The base of a snap mouse trap stands on damp floors, gets rinsed and carries every moving piece; with x forward, y across and z up from the floor below a cross axle, it holds that 2 mm axle at z 10.6 (ends turned down 10 mm at y ±22.6), a 2 mm pin at x -40.8, z 11.4, on which a 3 mm thick lever pulls up with 14 N, and 0.5 cm³ of bait below a 17.2 mm opening at x 22, z 18.3. On each side a spring coil, 8.7 mm across, centred at z 12.7 from y 6.1 to 18, lifts the axle with 22 N at its inner end, presses down with 17 N at its outer end and stands its foot at z 6.5, while a 2 mm wire eye turns at y 19.1 and pedal webs turn within y ±3.7. The lever's tail needs a stop at x -46.6, z 13.4, the room is 110 by 55 mm, and 500,000 are needed a year.

Many seats in one piece at this volume call for an injection moulding, and ABS is tough and stands rinsing. The spring feet set the deck at 6.5 mm. I core it from below to 2 mm walls with 1.2 mm ribs, so that it cools evenly.

The axle is lifted hardest beside the coils' inner ends, so an arch 2.2 mm thick stands right there on each side, with 2.4 mm of plastic over a 2.2 mm bore. Its window opens down through the deck, which saves a side core. Cradles take the coils' outer ends. Half-round ears hold the axle's ends in upright slots, formed by side slides.

Two cheeks 3.4 mm apart carry the pin in holes of 1.98 mm, a press fit. The pin's 14 N over 2 × 2 × 2 mm is only 1.8 MPa. A rib between the cheeks stops the tail. The cup, 10 mm inside and 8.3 mm deep, holds 0.65 cm³.

CAD program (FreeCAD, mm):

```python
"""Base."""

import FreeCAD as App
import Part
from FreeCAD import Vector
from math import cos, radians, sin, sqrt, tan

DRAFT = 1
PLAY = 0.2  # in moulded bearings
LEAN = 0.2  # draft of a short wall's end, in mm
EDGE_R = 0.5
SIDES = -1, 1
BASE_L, BASE_W, BASE_H, BASE_R = 98, 46, 6.5, 5
WALL, ROOT_R, RIB_T, RIB_XS, RIB_YS = 2, 0.4, 1.2, (-35, -17, -3, 3, 19, 35), (-8, 8)
EAR_R, EAR_T = 11.2, 2.5
SLOT_TOP_W, SLOT_FOOT_W, SLOT_FLOOR_Y = 3.2, 3.6, 21.5
CUP_X, CUP_D, CUP_WALL, CUP_H = 22.5, 12.4, 1.2, 8.3
CHEEK_Y, CHEEK_T, CHEEK_TOP, CHEEK_R = 1.7, 2, 15.9, 2
CHEEK_REAR, CHEEK_CREST, CHEEK_FRONT = -47.5, -42, -34.5
STOP_X, STOP_Z = -46.6, 13.4  # under the lever's tail, it ends the setting stroke
PIP_X, PIP_Y, PIP_D, PIP_H = -19, 14.5, 2.4, 0.8
ARCH_Y, ARCH_T, ARCH_WALL = 3.8, 2.2, 2.4
CRADLE_Y, CRADLE_T, CRADLE_L, CRADLE_H = 14.8, 2.4, 7.6, 2.8
AXLE_D = 2
AXLE_Z = 10.6
AXLE_BEND_R = 2
AXLE_LEG_Y = 22.6
RIVET_X, RIVET_Z, RIVET_D, RIVET_L = -40.8, 11.4, 2, 10.2
RIVET_GRIP = 0.02
SPRING_D = 1.3
COIL_R = 3.7
COIL_LIFT = COIL_R - (SPRING_D + AXLE_D) / 2  # the load lifts the coil until its bore bears on the axle
COIL_Z = AXLE_Z + COIL_LIFT

ORIGIN = Vector(0, 0, 0)
X_AXIS, Y_AXIS, Z_AXIS = Vector(1, 0, 0), Vector(0, 1, 0), Vector(0, 0, 1)


def drafted_block(length, width, height, draft_x=DRAFT, draft_y=DRAFT):
    """A block standing on the origin, its ends and sides drafted by these angles."""
    x, y = length / 2, width / 2
    top_x = x - height * tan(radians(draft_x))
    top_y = y - height * tan(radians(draft_y))
    block = Part.makeWedge(-x, 0, -y, -top_y, -top_x, x, height, y, top_y, top_x)
    return block.rotated(ORIGIN, X_AXIS, 90)


def rounded_block(length, width, height, radius):
    """A drafted block standing on the origin, with round corners."""
    x, y = length / 2 - radius, width / 2 - radius
    corner = Part.makeCone(radius, radius - height * tan(radians(DRAFT)), height, ORIGIN, Z_AXIS, 90)
    corners = [
        corner.rotated(ORIGIN, Z_AXIS, angle).translated(Vector(cx, cy, 0))
        for angle, cx, cy in ((0, x, y), (90, -x, y), (180, -x, -y), (270, x, -y))
    ]
    across = drafted_block(2 * x, width, height, draft_x=0)
    along = drafted_block(length, 2 * y, height, draft_y=0)
    return across.multiFuse([along] + corners).removeSplitter()


def wall_pair(outline, y, thickness):
    """Two moulded walls with this side outline, from y outward, drafted on both faces from their root."""
    height = 2 * EAR_R
    foot, top = BASE_H * tan(radians(DRAFT)), height * tan(radians(DRAFT))
    x = -BASE_L / 2
    section = Part.Face(Part.makePolygon([
        Vector(x, y - foot, 0),
        Vector(x, y + thickness + foot, 0),
        Vector(x, y + thickness - top, BASE_H + height),
        Vector(x, y + top, BASE_H + height),
        Vector(x, y - foot, 0),
    ])).extrude(Vector(BASE_L, 0, 0))
    wall = outline.common(section)
    return [wall, wall.mirror(ORIGIN, Y_AXIS)]


def side_prism(points):
    """A block across the base with this side outline, given as x and z."""
    corners = [Vector(x, 0, z) for x, z in points]
    return Part.Face(Part.makePolygon(corners + corners[:1])).extrude(Vector(0, BASE_W, 0))


def trapezoid(width, height):
    """A block across the base, standing on the deck, with leaning ends."""
    top = width / 2 - height * tan(radians(2 * DRAFT))
    return side_prism(
        [(-width / 2, BASE_H), (width / 2, BASE_H), (top, BASE_H + height), (-top, BASE_H + height)]
    )


def upright_slot(foot_w, top_w, y, depth):
    """A slot from the underside up to the axle, with a round top, from y outward."""
    sides = Part.makePolygon([
        Vector(-top_w / 2, y, AXLE_Z),
        Vector(-foot_w / 2, y, 0),
        Vector(foot_w / 2, y, 0),
        Vector(top_w / 2, y, AXLE_Z),
    ])
    round_top = Part.Arc(
        Vector(top_w / 2, y, AXLE_Z),
        Vector(0, y, AXLE_Z + top_w / 2),
        Vector(-top_w / 2, y, AXLE_Z),
    ).toShape()
    return Part.Face(Part.Wire([sides, round_top])).extrude(Vector(0, depth, 0))


def ear_slots():
    """The upright slot in each ear, and the axle's straight hole, whose floor is eased for the bend."""
    slot = upright_slot(SLOT_FOOT_W, SLOT_TOP_W, SLOT_FLOOR_Y, EAR_T)
    hole = Part.makeCylinder(
        (AXLE_D + PLAY) / 2, EAR_T, Vector(0, SLOT_FLOOR_Y - EAR_T, AXLE_Z), Y_AXIS
    )
    bend_start = Part.makeCircle(AXLE_D / 2, Vector(0, AXLE_LEG_Y - AXLE_BEND_R, AXLE_Z), Y_AXIS)
    slope = Vector(0, cos(radians(35)), -sin(radians(35))) * AXLE_BEND_R
    ease = Part.Face(Part.Wire([bend_start])).extrude(slope)
    slot = slot.multiFuse([hole, ease])
    return [slot, slot.mirror(ORIGIN, Y_AXIS)]


def arch_windows():
    """The axle's bearings in the arches, open through the deck."""
    width = AXLE_D + PLAY
    window = upright_slot(width, width, ARCH_Y, ARCH_T)
    return [window, window.mirror(ORIGIN, Y_AXIS)]


deck_y = BASE_W / 2 - BASE_H * tan(radians(DRAFT))
arch_r = (AXLE_D + PLAY) / 2 + ARCH_WALL
ear_x = sqrt(EAR_R**2 - EDGE_R**2)
ear_ends = Vector(ear_x, 0, BASE_H - EDGE_R), Vector(-ear_x, 0, BASE_H - EDGE_R)
ear = Part.Face(Part.Wire([
    Part.Arc(ear_ends[0], Vector(0, 0, BASE_H + EAR_R), ear_ends[1]).toShape(),
    Part.LineSegment(ear_ends[1], ear_ends[0]).toShape(),
])).extrude(Vector(0, BASE_W, 0))
cheek = side_prism([
    (CHEEK_REAR, BASE_H),
    (CHEEK_FRONT, BASE_H),
    (CHEEK_FRONT - LEAN, CHEEK_TOP),
    (CHEEK_CREST, CHEEK_TOP),
    (CHEEK_REAR + LEAN, STOP_Z),
])
cheek = cheek.makeFillet(
    CHEEK_R,
    [e for e in cheek.Edges if abs(e.CenterOfMass.x - (CHEEK_REAR + LEAN)) < 0.001],
)
# The arches hold the axle down against the coils' inner ends, and keep the coils off the pedal
arch = trapezoid(2 * (arch_r + LEAN), AXLE_Z + arch_r - BASE_H)
arch = arch.makeFillet(
    ARCH_WALL,
    [
        e for e in arch.Edges
        if e.CenterOfMass.z > AXLE_Z + ARCH_WALL and abs(e.CenterOfMass.x) > LEAN
    ],
)
# Each coil presses its outer end into a cradle
cradle = trapezoid(CRADLE_L, CRADLE_H).cut(
    Part.makeCylinder(COIL_R + SPRING_D / 2 + PLAY, BASE_W, Vector(0, 0, COIL_Z), Y_AXIS)
)

base = rounded_block(BASE_L, BASE_W, BASE_H, BASE_R)
base = base.makeFillet(EDGE_R, [e for e in base.Edges if e.CenterOfMass.z > BASE_H - LEAN])
base = base.multiFuse(
    wall_pair(ear, deck_y - EAR_T, EAR_T)
    + wall_pair(cheek, CHEEK_Y, CHEEK_T)
    + wall_pair(arch, ARCH_Y, ARCH_T)
    + wall_pair(cradle, CRADLE_Y, CRADLE_T)
).removeSplitter()
stop = drafted_block(RIB_T, 2 * CHEEK_Y + CHEEK_T, STOP_Z - BASE_H).translated(
    Vector(STOP_X, 0, BASE_H)
)
# A pip on each side of the deck
pips = [
    Part.makeCone(
        PIP_D / 2,
        PIP_D / 2 - PIP_H * tan(radians(10 * DRAFT)),
        PIP_H,
        Vector(PIP_X, side * PIP_Y, BASE_H),
    )
    for side in SIDES
]
base = base.multiFuse([stop] + pips).removeSplitter()

# Pockets between the ribs, with a thicker rim behind the slots
pocket_h = BASE_H - WALL
ribs = [
    drafted_block(RIB_T, BASE_W, pocket_h, -DRAFT, 0).translated(Vector(x, 0, 0)) for x in RIB_XS
]
ribs += [
    drafted_block(BASE_L, RIB_T, pocket_h, 0, -DRAFT).translated(Vector(0, y, 0)) for y in RIB_YS
]
ribs += [
    drafted_block(2 * SLOT_TOP_W, 2 * RIB_T, pocket_h, 0, -DRAFT).translated(
        Vector(0, side * SLOT_FLOOR_Y, 0)
    )
    for side in SIDES
]
pockets = rounded_block(BASE_L - 2 * WALL, BASE_W - 2 * WALL, pocket_h, BASE_R - WALL).cut(ribs)
base = base.cut(pockets.removeSplitter()).removeSplitter()
base = base.makeFillet(
    ROOT_R, [e for e in base.Edges if abs(e.CenterOfMass.z - pocket_h) < LEAN]
)

# Bait cup
cup_lean = CUP_H * tan(radians(DRAFT / 2))
cup = Part.makeCone(CUP_D / 2, CUP_D / 2 - cup_lean, CUP_H, Vector(CUP_X, 0, BASE_H))
cup_bore = Part.makeCone(
    CUP_D / 2 - CUP_WALL, CUP_D / 2 - CUP_WALL + cup_lean, CUP_H, Vector(CUP_X, 0, BASE_H)
)
# The roots of the cup and the pips
base = base.fuse(cup).cut(cup_bore).removeSplitter()
base = base.makeFillet(
    ROOT_R,
    [
        e for e in base.Edges
        if isinstance(e.Curve, Part.Circle) and e.isClosed() and e.CenterOfMass.z < BASE_H + LEAN
    ],
)

# Seats of the axle and the rivet
rivet = Part.makeCylinder(
    (RIVET_D - RIVET_GRIP) / 2, RIVET_L, Vector(RIVET_X, -RIVET_L / 2, RIVET_Z), Y_AXIS
)
result = base.cut(ear_slots()).cut(arch_windows()).cut(rivet).removeSplitter()
Part.show(result)
```
